The open rear end of a pump's drive cylinder needs a cover against acid drips and fingers. There is no pressure behind it, and the piston has its own stops.

Datum: the cylinder's end face and axis, y up, + outward.
- Cylinder: 98 mm in diameter, six M4 threads on an 86 mm circle, the first at 0°. A notch across the bottom of its end face, 10 mm wide and 2 mm deep, lets the air behind the piston in and out, and must stay open.
- Sensor housing on top: 22 mm wide, up to y = 72, ending level with the cylinder. A 3 mm dowel stands 5 mm out of it at x -7, y 62, and you must hold it in place.
- At the end of each stroke these come out past the datum: the piston, 74.9 mm in diameter, by 1 mm; the shaft end and nut, within 19 mm diameter, by 4.5 mm; a flag strip 10 mm wide with screw heads, from y 22 to 50, by 3.9 mm.

Acid fumes, room temperature to warm. 300 a year.

With no load to carry, the cover is milled from 8 mm PP, which acid does not attack and which needs no coat.

Its outline follows what it covers: a 98 mm circle with a 22 mm wide tongue up to y = 72, so the sensor housing's end is closed as well. The inner corners between them have a 5 mm radius for the cutter.

Three pockets make room for the moving parts. One of 77 mm diameter, 2 mm deep, clears the piston by 1 mm. One of 24 mm, 5.5 mm deep, clears the shaft end by 1 mm. A slot 15 mm wide, from y 18.5 to 52.5 and also 5.5 mm deep, clears the flag and its screws. This leaves 2.5 mm of PP outside.

The dowel enters a blind 3.1 mm hole, 5.5 mm deep, so no drip gets in. Six 4.5 mm holes take the screws.

The model, in CadQuery:

```python
"""Rear cover."""

import math

import cadquery as cq

CYLINDER_D = 98
COVER_T = 8
COVER_CHAMFER = 0.8
PAD_Y = 47
PAD_R = 5
PISTON_D = 75
COVER_SCREWS = [(43 * math.cos(math.radians(a)), 43 * math.sin(math.radians(a))) for a in range(0, 360, 60)]
HOOD_W = 22
HOOD_H = 25
HOOD_R = 3
HOOD_PIN = (-7, 62)
HOOD_PIN_D = 3
RELIEF_W, RELIEF_H, RELIEF_Y, RELIEF_L, RELIEF_R = 15, 34, 35.5, 5.5, 3.5  # room for the flag in the cover
COVER_ROOMS = [(PISTON_D + 2, 0, 2), (24, 0, RELIEF_L)]  # and for the piston and its nut
CLEAR = {3: 3.4, 4: 4.5, 8: 9}


def bore(d, z0, z1, points=((0, 0),)):
    return cq.Workplane("XY", origin=(0, 0, z0)).pushPoints(points).circle(d / 2).extrude(z1 - z0)


def cover_blank():
    pad = (
        cq.Workplane("XY")
        .box(HOOD_W, PAD_Y + HOOD_H, COVER_T, centered=(True, False, False))
        .edges("|Z and >Y")
        .fillet(HOOD_R)
    )
    return (
        cq.Workplane("XY")
        .circle(CYLINDER_D / 2)
        .extrude(COVER_T)
        .union(pad)
        .edges(cq.selectors.BoxSelector((-HOOD_W, PAD_Y, 0), (HOOD_W, CYLINDER_D / 2, COVER_T)))
        .fillet(PAD_R)
    )


def relief():
    return (
        cq.Workplane("XY", origin=(0, RELIEF_Y, 0))
        .box(RELIEF_W, RELIEF_H, RELIEF_L, centered=(True, True, False))
        .edges("|Z")
        .fillet(RELIEF_R)
    )


cover = cover_blank().faces(">Z").edges().chamfer(COVER_CHAMFER)
cover = cover.cut(relief())
for room in COVER_ROOMS:
    cover = cover.cut(bore(*room))
cover = cover.cut(bore(HOOD_PIN_D + 0.1, 0, RELIEF_L, [HOOD_PIN]))
cover = cover.cut(bore(CLEAR[4], 0, COVER_T, COVER_SCREWS))

result = cover
```
